An outdoor, hosed-down transformer needs the two sides and back of its case, which also serves as the mould for the resin poured round its coils. The floor measures 660 across and 450 deep, and the walls stand on it; the cap fits over them, and its side lips end 13 below its top. The outer faces of floor and cap are 450 apart. Both are 2 mm sheet, bent at an inside radius of 2; at the mouth the cap's flange ends 13 above the case, and the floor's 8 below it. A door on the open front presses a 6 mm sponge gasket down to 4 mm on a rim round the mouth, and swings on hinges at the left, so the gasket slides over that edge. Measured from the back and the case's underside, the left wall needs a 75.4 mm hole at 364 and 99, and the right wall a 44 mm hole at 385 and 68. A 12 mm pin that anchors the resin is welded through each side at 40 and 42, with no weld standing proud. The air is corrosive; 300 are needed a year.

Corrosion and welding point to 316 stainless, 2 mm thick. One folded sheet makes both sides and the back, so the rear corners need no upright seams. A turret punch suits it, because the same set-up pierces the entries and forms the dimples; a brake then folds the flanges before the walls.

The right flange turns out 13 mm, which leaves a land of 11 beside its 2 mm bend. On the left the land is only 4 wide, and the edge is then turned back by 45°. The sliding gasket so meets a round instead of a cut edge. Both flanges run on past the walls, 13 above the case and 8 below, to close the corners of the gasket's land.

Each pin sits in a dimple 31 across and 5 deep, with a 12.2 hole in its floor. The weld lies in the hollow, below the wall's face.

The part in build123d (millimetres):

```python
"""Case wrap.

The origin is in the middle of the back's outer face, level with the case's underside; x runs to the door, and -y is the left.
The heights of dimples and entries are given from the ground, which lies FOOT_H lower; side_wall takes that off.
"""

from collections import namedtuple
from math import cos, radians, sin, tan
from build123d import *

SHEET = 2
BEND_R = 2
BEND = SHEET + BEND_R
CASE_D, CASE_W, CASE_H = 450, 660, 450
FLANGE, SILL = 13, 8  # gasket flange, turned out round the mouth, and its narrower part below
HINGE_LAND, EDGE_L, EDGE_TURN = 4, 6.5, 45  # beside the hinges its edge is turned back, so that the gasket meets a round
FOOT_H = 80
SIDE_Y = CASE_W / 2
DIMPLE_X, DIMPLE_Z, DIMPLE_D, DIMPLE_H = 40, 122, 31, 5  # the emboss tool gives the cone a flat floor
PIN_HOLE = 12.2
Entry = namedtuple("Entry", "side x z trade hole seal")  # for a conduit hub; a hole seal shuts it until that is fitted
LOAD_ENTRY = Entry(side=-1, x=364, z=179, trade="2 1/2", hole=75.4, seal=89)  # NEMA 250 hole for trade size 2 1/2
SUPPLY_ENTRY = Entry(side=1, x=385, z=148, trade="1 1/4", hole=44, seal=57)  # NEMA 250 hole for trade size 1 1/4
ENTRIES = (LOAD_ENTRY, SUPPLY_ENTRY)
MOUTH_H = CASE_H + FLANGE + SILL
ABOVE = (Align.CENTER, Align.CENTER, Align.MIN)
SIDES = (-1, 1)


def folded(points, t=SHEET, r=BEND_R):
    """The section of a sheet t thick, bent at radius r, whose middle runs through points."""
    with BuildSketch() as section:
        with BuildLine():
            FilletPolyline(*points, radius=r + t / 2)
        trace(line_width=t)
    return section.sketch


def patch(u0, u1, v0, v1):
    """A rectangle between its edges."""
    with BuildSketch() as outline:
        with Locations(((u0 + u1) / 2, (v0 + v1) / 2)):
            Rectangle(abs(u1 - u0), abs(v1 - v0))
    return outline.sketch


def side_wall(side, x, z):
    """A plane on the outside of a side wall, facing inward, in the case's coordinates."""
    return Plane((x, side * SIDE_Y, z - FOOT_H), z_dir=(0, -side, 0))


mouth, wall, root = CASE_D - SHEET / 2, SIDE_Y - SHEET / 2, SIDE_Y + BEND_R
turn = radians(EDGE_TURN)
knee = root + HINGE_LAND + (BEND_R + SHEET / 2) * tan(turn / 2)
with BuildPart() as wrap:
    half = folded([(SHEET / 2, 0), (SHEET / 2, wall), (mouth, wall), (mouth, root + SHEET)])
    extrude(Plane.XY.offset(SHEET) * half, CASE_H - SHEET - BEND, dir=(0, 0, 1))
    mirror(about=Plane.XZ)
    # the back rises between the cap's bends
    extrude(Plane.YZ * patch(BEND - SIDE_Y, SIDE_Y - BEND, CASE_H - BEND, CASE_H - SHEET), SHEET)
    # the flanges run on to close the corners of the gasket land
    hinge_flange = folded([(mouth, -root), (mouth, -knee), (mouth - EDGE_L * sin(turn), -knee - EDGE_L * cos(turn))])
    for flange in (hinge_flange, patch(CASE_D - SHEET, CASE_D, root, SIDE_Y + FLANGE)):
        extrude(Plane.XY.offset(-SILL) * flange, MOUTH_H, dir=(0, 0, 1))
    for side in SIDES:
        dimple = side_wall(side, DIMPLE_X, DIMPLE_Z)
        with Locations(dimple.offset(SHEET)):
            Cone(DIMPLE_D / 2, DIMPLE_D / 2 - DIMPLE_H, DIMPLE_H, align=ABOVE)
        with Locations(dimple):
            Cone(DIMPLE_D / 2, DIMPLE_D / 2 - DIMPLE_H, DIMPLE_H, align=ABOVE, mode=Mode.SUBTRACT)
            Cylinder(PIN_HOLE / 2, DIMPLE_H + SHEET, align=ABOVE, mode=Mode.SUBTRACT)
    for entry in ENTRIES:
        with Locations(side_wall(entry.side, entry.x, entry.z)):
            Hole(entry.hole / 2, SHEET)

result = wrap.part
```
